Keep fingers and wood splinters out of a pair of gears at the foot of a pallet turner.

- Datum: pinion axis, on the inner face of the plate behind the gears. From 41 to 130 above the datum this face is milled back 10, everywhere beyond 17 from the centre plane.
- Pinion: tip radius 23.4. Gear: tip radius 41.6, its centre 60 above the datum.
- Depth: a rocker arm sweeps 17 in front of the plate. The gear's teeth end there too, the pinion's at 24, and a second plate stands 35 in front of the first.
- Left side: a rod clevis comes down to 41 from the centre plane, level with the pinion. It begins 6 in front of the plate.
- Right side: hands must not reach behind the rocker's arm. A screw end of 8 mm diameter sweeps there, 81 from the gear's centre.
- Fixing: the plate is 88 wide, with an M4 thread in each edge, 22 above the datum and 10 behind its face.
- The gears are already meshed when the guard goes on, from below.
- Volume: 40 a year.

Fitting from below over meshed gears makes this a U, open at the top. Its shape is irregular and only forty are needed a year, so it is printed in PA12 powder; a mould would not pay.

The walls are 2 mm and the depth 16, which leaves 1 mm to the rocker. Inside, the upper part is 42.3 mm from the centre, 0.7 clear of the gear's tips. On the clevis's side the lower part draws in to a waist of 36, or 38 outside, so that the clevis gets by.

On the other side a bulge of 66 mm radius fills the space behind the rocker's arm and stays just inside the screw's path. It is hollow, with a 2 mm skin; the wall between it and the gears is 4.7 mm.

Two ears lap the plate's edges, each with a 4.5 mm hole for its M4 screw.

Both ears run on up to the guard's top, at 100. If they ended at the screws, the milled face would leave a slot 10 mm wide and 59 mm high behind the wall on each side, and a finger would reach the gear's teeth through it. The left ear's foot starts 36 from the centre plane; above the waist it starts at the guard's wall instead, or it would meet the gear's teeth.

By itself the guard doesn't keep fingers out. In front, 19 mm or more stay open to the second plate wherever the rocker isn't in the way. A finger reaches the mesh there, and the gear's rim at the open top. This part can't stand in the rocker's path, so a separate fixed cover is asked of the frame's designer, and the tool must not run until it encloses rocker, clevis and the damper's rod on the rocker's other arm, from the guard to the second plate and up to the clevis's cylinder. It must clear the clevis, which swings out to 98 from the centre plane. Above the guard's top the cover must reach back to the first plate and lap its edges as the ears do, to shut off the gear's rim. Its gaps may be 4 mm at most, or 20 mm where they are 120 mm or more from the teeth.

The part in FreeCAD (millimetres):

```python
"""Gear guard. Slides up round the gears, against the inner face of the plate behind them, here called the front cheek. The turn axis is the pinion's."""

import math

import FreeCAD as App
import Part
from FreeCAD import Vector

X = Vector(1, 0, 0)
SIDES = (-1, 1)
CLEAR = {3: 3.4, 4: 4.5, 5: 5.5, 6: 6.6, 8: 9, 12: 13.5}
MODULE, PINION_TEETH, GEAR_TEETH = 2.5, 16, 32
CENTRES = MODULE * (PINION_TEETH + GEAR_TEETH) / 2
CHEEK_T = 20
FRONT_CHEEK = (88, -43, 112, 142)  # wide, bottom, shoulder and top over the turn axis
GUARD_SCREW_V = 22
GUARD_WALL = 2
GUARD_INSIDE = 42.3
GUARD_WAIST = 36
GUARD_BULGE, GUARD_SPAN, GUARD_DEPTH = (66, 44), (-34, 100), 16  # radius and its height; bottom and top; along the shaft


def gear_room(waist, inside, low, high, depth):
    """Block round both gears: straight sides, and an arc under the big gear on the waist's side."""
    half = math.acos(waist / inside) / 2
    start = Vector(-inside, CENTRES, 0)
    middle = Vector(-inside * math.cos(half), CENTRES - inside * math.sin(half), 0)
    end = Vector(-waist, CENTRES - math.sqrt(inside**2 - waist**2), 0)
    sides = Part.makePolygon([
        end,
        Vector(-waist, low, 0),
        Vector(inside, low, 0),
        Vector(inside, high, 0),
        Vector(-inside, high, 0),
        start,
    ])
    wire = Part.Wire(sides.Edges + [Part.Arc(start, middle, end).toShape()])
    return Part.Face(wire).extrude(Vector(0, 0, depth))


def bulge(radius, x, depth):
    """The part of the bulge's disc that lies beyond x."""
    v = GUARD_BULGE[1]
    half = math.sqrt(radius**2 - x**2)
    low_end, high_end = Vector(x, v - half, 0), Vector(x, v + half, 0)
    arc = Part.Arc(low_end, Vector(radius, v, 0), high_end).toShape()
    wire = Part.Wire([arc, Part.LineSegment(high_end, low_end).toShape()])
    return Part.Face(wire).extrude(Vector(0, 0, depth))


bottom, top = GUARD_SPAN
edge = FRONT_CHEEK[0] / 2

guard = bulge(GUARD_BULGE[0], 0, GUARD_DEPTH)
guard = guard.fuse(gear_room(GUARD_WAIST + GUARD_WALL, GUARD_INSIDE + GUARD_WALL, bottom, top, GUARD_DEPTH))
guard = guard.cut(gear_room(GUARD_WAIST, GUARD_INSIDE, bottom + GUARD_WALL, 2 * top, GUARD_DEPTH))

# the bulge is hollow
guard = guard.cut(bulge(GUARD_BULGE[0] - GUARD_WALL, edge + 3, GUARD_DEPTH - GUARD_WALL))
guard = guard.removeSplitter()

low = GUARD_SCREW_V - 11
# an ear on each edge of the cheek, up to the guard's top, shuts the slot that the milled face leaves
ears = [
    Part.makeBox(2.5, top - low, 20, Vector(side * (edge + 1.25) - 1.25, low, -16.5))
    for side in SIDES
]

# the ears' feet; beside the gear they start within the guard's wall
feet = Part.makeBox(2 * (edge + 2.5), top - low, 3.5, Vector(-edge - 2.5, low, 0))
feet = feet.cut(gear_room(GUARD_WAIST, GUARD_INSIDE + GUARD_WALL / 2, bottom, 2 * top, 3.5))

guard = guard.multiFuse(ears + [feet]).removeSplitter()
guard = guard.cut(
    Part.makeCylinder(CLEAR[4] / 2, 2 * edge + 6, Vector(-edge - 3, GUARD_SCREW_V, -CHEEK_T / 2), X)
)

result = guard
Part.show(result)
```
